A cover for the left side of a robot, to keep hands and dust off the wheel belts. Datum: midway between the wheels (x, rearward), the side plate (y, outward) and the rail surface (z).

- Spacers hold its inner face at y 24; M4 screws at x ±186, z 117 and x ±136, z 58
- Three fixed studs at x 0 and ±180, z 404, with 5 mm necks and 9 mm heads
- A deck rim covers everything above z 398 and stays on
- Wheel hubs, 64 mm across, pass out at x ±186, z 64; the tyres start at y 30
- A lower cover reaches up to z 49 between x -146 and 104
- A corner post ends at x -226
- At the rear, x 230, close the gap to a wall whose edge lies at y -11.5
- A wheel behind x 230 reaches out to y 4, up to z 145
- 400 a year

The rim stays on, so no screw can hold the top edge. Instead that edge has three open slots, 5.6 mm wide. The panel is offered up low and slides upward under the stud heads, and four screws then hold it below. It starts 7.5 mm low, which clears the rim above and the hubs below by 0.5 mm each. The lower cover, in the same plane, leaves only 1 mm: that cover goes on after the panel and comes off before it.

It is 2 mm 5052-H32, laser-cut, folded and powder coated. With its outer face at y 26 it leaves 4 mm to the tyres, room for low screw heads. Those screws lie behind the wheels, which must come off first.

The lower corners are cut away to 40 mm from the axles, 8 mm clear of the hubs, with 30 mm radii. Between the wheels the sheet reaches down to z 50, just above the lower cover, and to 41 behind that cover's end.

A return of 36 mm closes the rear corner and stiffens the edge. Below z 152 it is only 20 mm deep, which clears the rear wheel by 2 mm.

The part in CadQuery (millimetres):

```python
"""Left panel. The outer face (y 26 in the brief) lies on z = 0, with z pointing inward; y is the height above the rail.
It is drawn with x rearward, and the last step mirrors it: in the finished part x runs forward."""

import math
import cadquery as cq

CLEAR = {2.5: 2.9, 3: 3.4, 4: 4.5, 5: 5.5, 6: 6.6, 8: 9, 10: 10.5}
WHEEL_D = 128
AXLE_Z = WHEEL_D / 2
X_WHEEL = 186
COVER_T = 2
PANEL_FRONT, PANEL_REAR, PANEL_Z, PANEL_TOP, PANEL_RETURN = -225, 230, 50, 405, 36
RETURN_AT_WHEEL = 20  # narrower beside the wheel behind x 230
PANEL_STEP = (106, 41)  # the lower edge steps down before the rear wheel
WHEEL_NOTCH = 40  # panels keep so far from the axles
PANEL_SCREWS = [(-X_WHEEL, 117), (X_WHEEL, 117), (-136, 58), (136, 58)]  # behind the wheels, which come off first
PANEL_STUDS, PANEL_STUD, PANEL_DROP = [(x, 404) for x in (-180, 0, 180)], (5, 2.5), 7  # the upper edge slides under their heads, so the rim stays on
REAR_WALL_Z = 152


def flange(x, y0, y1, height, t):
    """A wall folded up from a sheet that lies on z = 0, radius t inside. Its outer face stands at x, from y0 to y1, with the sheet on the -x side."""
    s = math.sqrt(0.5)
    cx, cz = x - 2 * t, 2 * t  # centre of the bend
    return (
        cq.Workplane("XZ", origin=(0, y1, 0))
        .moveTo(cx, 0)
        .threePointArc((cx + 2 * t * s, cz - 2 * t * s), (x, cz))
        .lineTo(x, height)
        .lineTo(x - t, height)
        .lineTo(x - t, cz)
        .threePointArc((cx + t * s, cz - t * s), (cx, t))
        .close()
        .extrude(y1 - y0)
    )


notch_x, notch_z, bend = X_WHEEL - WHEEL_NOTCH, AXLE_Z + WHEEL_NOTCH, PANEL_REAR - 2 * COVER_T
step_x, step_z = PANEL_STEP
slot_w = PANEL_STUD[0] + 0.6

panel = (
    cq.Workplane("XY")
    .polyline([(PANEL_FRONT, notch_z), (-notch_x, notch_z), (-notch_x, PANEL_Z), (step_x, PANEL_Z), (step_x, step_z), (notch_x, step_z), (notch_x, notch_z),
               (bend, notch_z), (bend, PANEL_TOP), (PANEL_FRONT, PANEL_TOP)])
    .close()
    .extrude(COVER_T)
    .edges("|Z")
    .filter(lambda e: abs(abs(e.Center().x) - notch_x) + abs(e.Center().y - notch_z) < 1)
    .fillet(30)
)
screw_holes = cq.Workplane("XY").pushPoints(PANEL_SCREWS).circle(CLEAR[4] / 2).extrude(COVER_T)
stud_slots = (
    cq.Workplane("XY")
    .pushPoints([(x, z + PANEL_DROP / 2) for x, z in PANEL_STUDS])
    .slot2D(PANEL_DROP + slot_w, slot_w, 90)
    .extrude(COVER_T)
)
wheel_relief = (
    cq.Workplane("XY", origin=(PANEL_REAR, notch_z, RETURN_AT_WHEEL))
    .box(4 * COVER_T, 2 * (REAR_WALL_Z - notch_z), PANEL_RETURN, centered=(True, True, False))
)

result = (
    panel.cut(screw_holes)
    .cut(stud_slots)
    .union(flange(PANEL_REAR, notch_z, PANEL_TOP, PANEL_RETURN, COVER_T))
    .cut(wheel_relief)
    .mirror("YZ")
)
```
